Job: pass a wrist motor's torque to a wheel that lies beyond the end of the motor's shaft. Datum: the motor's mounting face.
- Shaft 16 mm, from a collar ending at 6 mm to the shaft's end at 40. A 5 mm wide key, from 13 to 33, stands 2 mm proud.
- The driven wheel has module 1.5, 70 teeth and 20° pressure angle. It lies from 46 to 62 mm, its axis 75 mm away. Each gear is cut 0.1 mm thin.
- A second wheel on that same axis, 117 mm across, turns from 74 to 90 mm and must not be touched.
- The gear case's front wall offers a 37 mm bore from 114 to 148 mm for support.
- Peak torque 8.6 N m, both ways, up to 4,000 rpm, in grease.
- It is fitted and removed together with its motor, through an 80 mm hole in the motor plate and past a third wheel on the wheels' axis, 99 mm across, from 22 to 36 mm. 1,000 a year.

The teeth start where the motor shaft has already ended, so on the shaft alone they would overhang. The part runs on to the front wall and carries a 25 × 37 × 7 ball bearing there, between a shoulder and a circlip. The bearing's outer ring slides in the wall, so the part leaves with its motor, but not straight: the bearing's radius of 18.5 mm is 2 more than the second wheel leaves. The motor is drawn back 20 mm, which frees bearing and teeth, then shifted 3 mm away from the wheels' axis, and the bearing passes with 1 mm to spare. It is fitted the same way in reverse.

Centre distance gives 30 teeth, 18 mm wide to overlap the wheel. The peak is 8.6 / 0.0225 = 380 N, about 45 MPa in the tooth.

The second wheel leaves 75 − 58.5 = 16.5 mm of radius, so the shank is 30 mm across and clears it by 1.5.

It is turned 122 mm long from 16MnCr5, hobbed and hardened. Then the bore and the bearing's seat are ground; the teeth stay as quenched. The bore is 16 mm for the first 40 mm, of which the shaft fills 34, then 17, which shortens the grinding. The keyway is broached through. An M5 set screw near the motor holds it.

The part in build123d (millimetres):

```python
"""Bend pinion. z = 0 is its end at the motor shaft's collar, 6 mm from the motor's mounting face; +z leads away from the motor."""

import math
from collections import namedtuple
from build123d import *

FAR = (0, 1, 0)
LEAD_IN = 0.5
LIGHT_PRESS = 0.01
PITCH = {3: 0.5, 4: 0.7, 5: 0.8, 6: 1, 8: 1.25, 10: 1.5, 12: 1.75, 16: 2}  # ISO 261 coarse
Key = namedtuple("Key", "width height length sunk form", defaults=("A",))  # DIN 6885: form A has round ends, B square ones
LARGE_KEY = Key(8, 7, 40, 4)
SMALL_KEY = Key(5, 5, 20, 3)
ROLL_KEY, TUBE_KEY = Key(14, 6, 28, 4), Key(8, 5, 22, 3.1)  # the low keys of DIN 6885-3, for hollow shafts
CHEEK_KEY = Key(4, 4, 14, 2.5, "B")
Bearing = namedtuple("Bearing", "number bore outside width grams")  # ISO 15
ROLL_BEARING = Bearing(6812, 60, 78, 10, 105)
BEND_BEARING, TURN_BEARING = Bearing(6808, 40, 52, 7, 33), Bearing(6805, 25, 37, 7, 22)
CROSS_BEARING = Bearing(6001, 12, 28, 8, 22)
Circlip = namedtuple("Circlip", "shaft thick groove width edge back lug wide gap hole grams")  # DIN 471
PINION_CLIP = Circlip(25, 1.2, 23.9, 1.3, 1.7, 3, 4.4, 4, 4.2, 2, 1.8)
Plug = namedtuple("Plug", "thread pitch height reach amps")  # angled circular motor plugs; height and reach place the cable's mouth
SMALL_PLUG = Plug(23, 1, 15, 30, 30)
POWER_PLUG = Plug(40, 1.5, 23, 55, 70)
Motor = namedtuple("Motor", "rating side flange pilot circle screw shaft reach key stator brake encoder kg plug")
SWING_MOTOR = Motor("3.7 kW 23.5 N m", 180, 18, 114.3, 200, 12, 28, 80, LARGE_KEY, 145, 50, 45, 21, POWER_PLUG)
WRIST_MOTOR = Motor("1 kW 3.2 N m", 90, 9, 80, 100, 6, 16, 40, SMALL_KEY, 105, 40, 35, 5, SMALL_PLUG)
MOTOR_COLLAR = 6
Reducer = namedtuple("Reducer", "name ratio flange thick body height case_circle case_screws out_circle out_screws pilot crank sun kg outlet_at clamp_at")
SWING_REDUCER = Reducer("hollow cycloidal reducer 1960 N m", 29, 372, 40, 320, 95, 344, 12, 220, 12, 150, 98, 124, 54, 270, ())
Gear = namedtuple("Gear", "module teeth width")  # 20 degree involute
SWING_PINION = Gear(2.5, 22, 22)
ROLL_PINION, ROLL_WHEEL = Gear(1.5, 24, 18), Gear(1.5, 76, 16)
BEND_PINION, BEND_WHEEL = Gear(1.5, 30, 18), Gear(1.5, 70, 16)
TURN_PINION, TURN_WHEEL = Gear(1.5, 36, 16), Gear(1.5, 64, 14)
CHEEK_PINION, CHEEK_WHEEL = Gear(1.5, 36, 12), Gear(1.5, 68, 12)
BACKLASH = {2.5: 0.14, 1.5: 0.1, 2: 0.06}  # on each gear, by module: the spur gears' teeth stay as they are quenched, the mitres' are lapped


def tip(gear):
    return gear.module * (gear.teeth + 2)


DECK = 160
TURRET_FOOT = DECK + SWING_REDUCER.height
PEDESTAL_TOP = 360
CENTRE_WHEEL_AT = TURRET_FOOT + 23  # on the reducer's input sleeve
CASE_BACK = -130
PLATE_THICK = 18
SLEEVE_END = -65
CHEEK_GEARS = -71
Shaft = namedtuple("Shaft", "outside bore front rear key")
ROLL_SHAFT, BEND_SHAFT, TURN_SHAFT = Shaft(45, 34, 226, 831, ROLL_KEY), Shaft(28, 20, 140, 859, TUBE_KEY), Shaft(15, 0, 104, 899, SMALL_KEY)
PINION_BEARING_AT = -230  # the rear face of the bearings that carry the far ends of the roll and bend pinions


def facing(point, way):
    """The plane through a point that looks along an axis. Its own x is the link's x, or y if it looks along x."""
    return Plane(point, x_dir=(0, 1, 0) if way[0] else (1, 0, 0), z_dir=way)


def polar(radius, degrees):
    return radius * math.cos(math.radians(degrees)), radius * math.sin(math.radians(degrees))


def corners_of(width, height, radius=None, at=(0, 0)):
    return [(at[0] + a * width / 2, at[1] + b * height / 2, *([] if radius is None else [radius])) for a, b in ((1, 1), (-1, 1), (-1, -1), (1, -1))]


def blended(corners):
    """For each corner (x, y, radius) of a closed outline: where its arc starts and ends, its centre and its turn."""
    arcs = []
    for before, corner, after in zip([corners[-1], *corners], corners, [*corners[1:], corners[0]]):
        p, radius = Vector(corner[:2]), corner[2] if len(corner) > 2 else 0
        a, b = (Vector(before[:2]) - p).normalized(), (Vector(after[:2]) - p).normalized()
        half = math.radians(a.get_angle(b)) / 2
        arcs.append((p + a * (radius / math.tan(half)), p + b * (radius / math.tan(half)),
                     p + (a + b).normalized() * (radius / math.sin(half)) if radius else p, 1 if a.cross(b).Z < 0 else -1))
    return arcs


def outline(plane, corners):
    """A face with rounded corners."""
    arcs, edges = blended(corners), []
    for (start, end, centre, _), following in zip(arcs, [*arcs[1:], arcs[0]]):
        if (start - end).length > 1e-6:
            middle = centre + ((start + end) / 2 - centre).normalized() * (start - centre).length
            edges.append(Edge.make_three_point_arc(start, middle, end))
        if (following[0] - end).length > 1e-6:
            edges.append(Edge.make_line(end, following[0]))
    face = Face(Wire(edges))
    return plane * (face if face.normal_at().Z > 0 else -face)


def turn(plane, profile, mode=Mode.ADD):
    """Revolves a profile of (radius, height, blend) about the plane's normal."""
    half = Plane(plane.origin, x_dir=plane.x_dir, z_dir=-plane.y_dir)
    return revolve(outline(half, profile), Axis(plane.origin, plane.z_dir), mode=mode)


def rod(plane, diameter, start, end, bore=0, mode=Mode.ADD):
    return turn(plane, [(bore / 2, start), (diameter / 2, start), (diameter / 2, end), (bore / 2, end)], mode)


def prism(plane, corners, start, end, mode=Mode.ADD):
    return extrude(outline(plane.offset(start), corners), end - start, dir=plane.z_dir, mode=mode)


class Holes(namedtuple("Holes", "name plane spots d depth thread pitch sink above reamed", defaults=(0, 0, None, 0, False))):
    """Drilled holes. thread: tapped depth; sink: (diameter, metal above the plane) of a spot face; above: metal over the plane."""

    @property
    def drill(self):
        return round((self.d - self.pitch) * 10) / 10 if self.thread else self.d

    def places(self, lift=0):
        return [self.plane.location * Pos(x, y, lift) for x, y in self.spots]

    def cut(self):
        r, core = self.d / 2, self.drill / 2
        steps = [(core, -self.thread), (r, -self.thread)] if 0 < self.thread < self.depth else []
        mouth = [(r, 0), (self.sink[0] / 2, 0), (self.sink[0] / 2, self.sink[1]), (0, self.sink[1])] if self.sink else [(r, self.above), (0, self.above)]
        shape = [(0, -self.depth), (core if steps else r, -self.depth), *steps, *mouth]
        hole = Solid.revolve(outline(Plane.XZ, shape), 360, Axis.Z)
        add([place * hole for place in self.places()], mode=Mode.SUBTRACT)

    def threads(self):
        return [{"male": False, "d": self.d, "pitch": self.pitch, "from": list(a.position), "to": list(b.position)}
                for a, b in zip(self.places(), self.places(-self.thread))] if self.thread else []


def machine(features):
    for feature in features:
        feature.cut()


class Round(namedtuple("Round", "outside inside sharp bevel", defaults=((), (), LEAD_IN))):
    """A turned piece along z from 0: its steps as (diameter, where the step ends), outside and inside, the heights of shoulders without a chamfer, and the chamfer on its top rim."""

    @property
    def length(self):
        return self.outside[-1][1]

    def line(self, inside=False):
        """The (radius, z) points of one side, with lead-in chamfers on its outer corners."""
        steps, way, points = self.inside if inside else self.outside, -1 if inside else 1, []
        starts = [0, *(end for _, end in steps)]
        for k, (d, end) in enumerate(steps):
            for z, other, along in ((starts[k], k - 1, 1), (end, k + 1, -1)):
                drop = way * (d - steps[other][0]) / 2 if 0 <= other < len(steps) else 9
                edge = self.bevel if z == self.length and not inside else LEAD_IN
                broken = [(d / 2 - way * edge, z), (d / 2, z + along * edge)][::along]
                points += broken if d and z not in self.sharp and drop > 1.5 * LEAD_IN and end - starts[k] > 2 * LEAD_IN else [(d / 2, z)]
        return points or [(0, 0), (0, self.length)]

    def profile(self):
        return self.line() + self.line(True)[::-1]


class Groove(namedtuple("Groove", "name shaft d start width")):
    """A groove round a shaft along z."""

    def cut(self):
        rod(Plane.XY, self.shaft + 1, self.start, self.start + self.width, self.d, Mode.SUBTRACT)


def clip_groove(clip, start):
    return Groove("circlip groove", clip.shaft, clip.groove, start, clip.width)


def gap_outline(module, teeth):
    """One flank of an involute tooth gap that lies about +x, from root to past the tip."""
    pitch, angle = module * teeth / 2, math.radians(20)
    base, root = pitch * math.cos(angle), pitch - 1.25 * module
    half = (math.pi * module + 2 * BACKLASH[module]) / 4 / pitch - math.tan(angle) + angle
    rolled = lambda r: math.sqrt(r * r / base**2 - 1) - math.acos(base / r) if r > base else 0
    radii = [root + 2.4 * module * k / 6 for k in range(7)]
    return [polar(r, math.degrees(half + rolled(r))) for r in radii]


def gap_face(flank):
    other = [(x, -y) for x, y in flank]
    return Face(Wire([Edge.make_spline([Vector(p) for p in flank]), Edge.make_line(flank[-1], other[-1]),
                      Edge.make_spline([Vector(p) for p in other[::-1]]), Edge.make_line(other[0], flank[0])]))


def cut_teeth(gear, start):
    """Spur teeth with one tooth on +x."""
    gap = Solid.extrude(Pos(0, 0, start) * gap_face(gap_outline(gear.module, gear.teeth)), (0, 0, gear.width))
    add([Rot(0, 0, (k + 0.5) * 360 / gear.teeth) * gap for k in range(gear.teeth)], mode=Mode.SUBTRACT)


def keyway_top(bore, key):
    return bore / 2 + key.height - key.sunk + 0.3


def cut_hub_keyway(bore, key, start, end):
    top = keyway_top(bore, key)
    prism(Plane.XY, corners_of(top, key.width, at=(top / 2, 0)), start, end, Mode.SUBTRACT)


def set_screw_hole(hub, bore, z):
    return Holes("set screw", facing((0, hub / 2, z), FAR), [(0, 0)], 5, (hub - bore) / 2 + 2, (hub - bore) / 2 + 2, PITCH[5])


Wheel = namedtuple("Wheel", "blank gear teeth_at bore key set_screw groove", defaults=(None,))
TURN_JOURNAL = TURN_BEARING.bore + LIGHT_PRESS


def pinion(gear, motor, shank, teeth_end):
    """A motor pinion whose teeth end so far from the motor's face."""
    length = teeth_end - MOTOR_COLLAR
    blank = Round([(shank, length - gear.width), (tip(gear), length)], [(motor.shaft, length)])
    return Wheel(blank, gear, length - gear.width, motor.shaft, motor.key, set_screw_hole(shank, motor.shaft, 8))


def long_pinion(gear, teeth_end):
    """A wrist motor's pinion that carries a bearing between a shoulder and a circlip; the outer ring floats in the gear case's front wall."""
    short, shank = pinion(gear, WRIST_MOTOR, 30, teeth_end), CASE_BACK + PLATE_THICK - PINION_BEARING_AT - MOTOR_COLLAR
    groove = clip_groove(PINION_CLIP, shank + TURN_BEARING.width)
    length = groove.start + groove.width + PINION_CLIP.edge
    outside = [*short.blank.outside, (short.blank.outside[0][0], shank), (TURN_JOURNAL, length)]
    return short._replace(blank=Round(outside, [(short.bore, WRIST_MOTOR.reach), (short.bore + 1, length)]), groove=groove)


def shaft_wheel(gear, shaft, journal, hub, hub_end, nested):
    """A wheel on a long shaft: its journal in front, and the next shaft's bearing sunk in its back."""
    end = hub_end + gear.width
    inside = [(shaft.outside, end - nested.width - 1), (nested.outside - 4, end - nested.width), (nested.outside, end)]
    blank = Round([(journal.bore + LIGHT_PRESS, journal.width), (hub, hub_end), (tip(gear), end)], inside)
    return Wheel(blank, gear, hub_end, shaft.outside, shaft.key, set_screw_hole(hub, shaft.outside, journal.width + 6))


def cheek_gear(gear):
    hub = SLEEVE_END - CHEEK_GEARS
    return Wheel(Round([(20, hub), (tip(gear), hub + gear.width)], [(CROSS_BEARING.bore, hub + gear.width)]), gear, hub, CROSS_BEARING.bore, CHEEK_KEY, None)


WHEELS = {
    "Swing pinion": pinion(SWING_PINION, SWING_MOTOR, 46, PEDESTAL_TOP - CENTRE_WHEEL_AT + 1),
    "Roll pinion": long_pinion(ROLL_PINION, 91),
    "Bend pinion": long_pinion(BEND_PINION, 63),
    "Turn pinion": pinion(TURN_PINION, WRIST_MOTOR, 30, 37),
    "Roll wheel": shaft_wheel(ROLL_WHEEL, ROLL_SHAFT, ROLL_BEARING, 66, 50, BEND_BEARING),
    "Bend wheel": shaft_wheel(BEND_WHEEL, BEND_SHAFT, BEND_BEARING, 46, 19, TURN_BEARING),
    "Turn wheel": Wheel(Round([(TURN_JOURNAL, 7), (30, 17), (tip(TURN_WHEEL), 31), (30, 35), (TURN_JOURNAL, 42)], [(TURN_SHAFT.outside, 42)]),
                        TURN_WHEEL, 17, TURN_SHAFT.outside, TURN_SHAFT.key, set_screw_hole(30, TURN_SHAFT.outside, 12)),
    "Cheek wheel": cheek_gear(CHEEK_WHEEL),
    "Cheek pinion": cheek_gear(CHEEK_PINION),
}
wheel = WHEELS["Bend pinion"]

with BuildPart() as gear:
    turn(Plane.XY, wheel.blank.profile())
    cut_teeth(wheel.gear, wheel.teeth_at)
    cut_hub_keyway(wheel.bore, wheel.key, 0, wheel.blank.length)
    machine(filter(None, (wheel.set_screw, wheel.groove)))

result = gear.part
```
